Batteries and a hydraulic power pack sit below deck in an uncrewed boat, each under an open hatchway inside the deckhouse. A loose cover must shield them while they breathe.

Measured from the hatchway's centre, x outboard and y forward:
- The opening is 750 mm in x and 1,200 mm in y.
- Four M8 studs stand on the deck at x = −200 and 340, y = ±625. Each has a base 32 mm wide and 2 mm high. They are welded by hand, so allow 1 mm of error.
- The deckhouse's flange lies 8 mm above the deck. Its inner edge cuts across the fore outboard corner at 45 degrees, through x = 400, y = 638, and may lie up to 7 mm nearer.
- Cables and hoses up to 22 mm thick come up along the inboard edge, and the cooling air goes down there. Leave at least 100 mm free there over the full length.
- Warm air leaves on the outboard side through 0.04 m² or more.
- Nobody steps on it. One person lifts it off.
- Dry, salty air. 24 a year.

One sheet of 5052-H32, 1.52 mm thick, laser-cut and bent once, does the job. It weighs about 3.5 kg, so one person can lift it.

It runs from x = −265 to 400 and is 1,290 mm long. That leaves 110 mm open inboard and laps the deck by 25 mm outboard and 45 mm at each end. The inboard edge is turned up 40 mm. The cables and hoses then rise past a rounded bend instead of a cut edge, and the fold stiffens the long side that has no support.

Eight slots of 240 × 30 mm lie over the outboard part of the opening and give 0.056 m². The stud holes are 11 mm, with 1.5 mm of play all round for the hand-welded studs. The sheet is painted after bending.

Both outboard corners are cut off at 45 degrees, 25 mm along each edge, so that the cover lifts straight off. A square fore corner would reach 5 mm under the deckhouse's flange and catch there after 4.5 mm, while the studs stand 20 mm high. The cut takes 17.7 mm off the corner and leaves it 12.8 mm clear of the flange. The flange may lie 7 mm nearer, and the cover 2.5 mm off its place with the studs' error and the holes' play, so at least 3 mm remain. Both corners are cut, because the same sheet serves on the port side turned round.

CAD program (build123d, mm):

```python
"""Bay cover. Over the batteries or the power pack: cables and hoses come up and cooling air goes down inboard of its upstand, and warm air leaves by its slots.."""

import math
from build123d import *

T1 = 1.52
BEND_R = 6
BAY_COVER = (-265, 400, 645, 40)
COVER_CROP = 25  # off both outboard corners, to pass the deckhouse's flange


def sin(angle):
    return math.sin(math.radians(angle))


def cos(angle):
    return math.cos(math.radians(angle))


def polar(r, angle, centre=(0, 0)):
    return centre[0] + r * cos(angle), centre[1] + r * sin(angle)


def corners_of(x, y):
    return [(i * x, j * y) for i in (1, -1) for j in (1, -1)]


def heading(a, b):
    return math.degrees(math.atan2(b[1] - a[1], b[0] - a[0]))


def line(point, angle, left=0):
    """A straight through point at angle, moved to its left."""
    return polar(left, angle + 90, point), angle


def meet(first, second):
    (p, a), (q, b) = first, second
    return polar(((q[0] - p[0]) * sin(b) - (q[1] - p[1]) * cos(b)) / sin(b - a), a, p)


def chain(lines):
    return [meet(a, b) for a, b in zip(lines, lines[1:])]


def polygon(points, radii=None):
    """A face through points; radii gives the corners that are rounded, by their number."""
    face = Face(Wire.make_polygon([(*p, 0) for p in points]))
    face = face if face.normal_at().Z > 0 else -face
    for k, radius in (radii or {}).items():
        face = face.fillet_2d(radius, [face.vertices().sort_by_distance((*points[k], 0))[0]])
    return face


def folded(points, thickness, *bends):
    """The section of a bent plate: one face runs through points, the metal lies to its left; bends: their inner radii, the last for all that follow."""
    angles, bends = [heading(a, b) for a, b in zip(points, points[1:])], bends or (BEND_R,)
    other = chain([line(points[0], angles[0] + 90), *(line(p, a, thickness) for p, a in zip(points, angles)), line(points[-1], angles[-1] + 90)])
    radii = {}
    for k in range(1, len(points) - 1):
        left, radius = sin(angles[k] - angles[k - 1]) > 0, bends[min(k, len(bends)) - 1]
        radii[k], radii[2 * len(points) - 1 - k] = radius + thickness * left, radius + thickness * (not left)
    return polygon([*points, *other[::-1]], radii)


def barrel(diameter, start, end, mode=Mode.ADD):
    """A cylinder from one point to another."""
    way = Vector(end) - Vector(start)
    add(Solid.make_cylinder(diameter / 2, way.length, Plane(start, z_dir=way)), mode=mode)


def bores(points, diameter, z0, z1):
    for x, y in points:
        barrel(diameter, (x, y, z0), (x, y, z1), Mode.SUBTRACT)


UNIT_STUDS = {
    "Valve bank": corners_of(85, 185), "Control case": [(0, 125), (0, -125)], "Computer case": [(0, 165), (0, -165)], "Power box": [(240, 0), (-240, 0)],
    "Stop button": [(0, 58), (0, -58)], "Bilge pump": [(70, 0), (-70, 0)], "Strainer": [(0, 78), (0, -78)], "Extinguisher": [(0, 80), (0, -80)],
    "Latch case": [(0, 44), (0, -44)], "Blower": [(0, 155), (0, -155)], "Fire damper": [(130, 0), (-130, 0)], "Bay cover": [(x + 70, y) for x, y in corners_of(270, 625)],
}

inner, outer, half, upstand = BAY_COVER
with BuildPart() as cover:
    with BuildSketch(Plane.XZ):
        add(folded([(inner, upstand), (inner, 0), (outer, 0)], T1))
    extrude(amount=half, both=True)
    with BuildSketch(), Locations((outer - 80, 0)), GridLocations(50, 280, 2, 4):
        SlotOverall(240, 30, rotation=90)
    extrude(amount=T1, mode=Mode.SUBTRACT)
    bores(UNIT_STUDS["Bay cover"], 11, 0, T1)
    chamfer(cover.edges().filter_by(Axis.Z).group_by(Axis.X)[-1], COVER_CROP)

result = cover.part
```
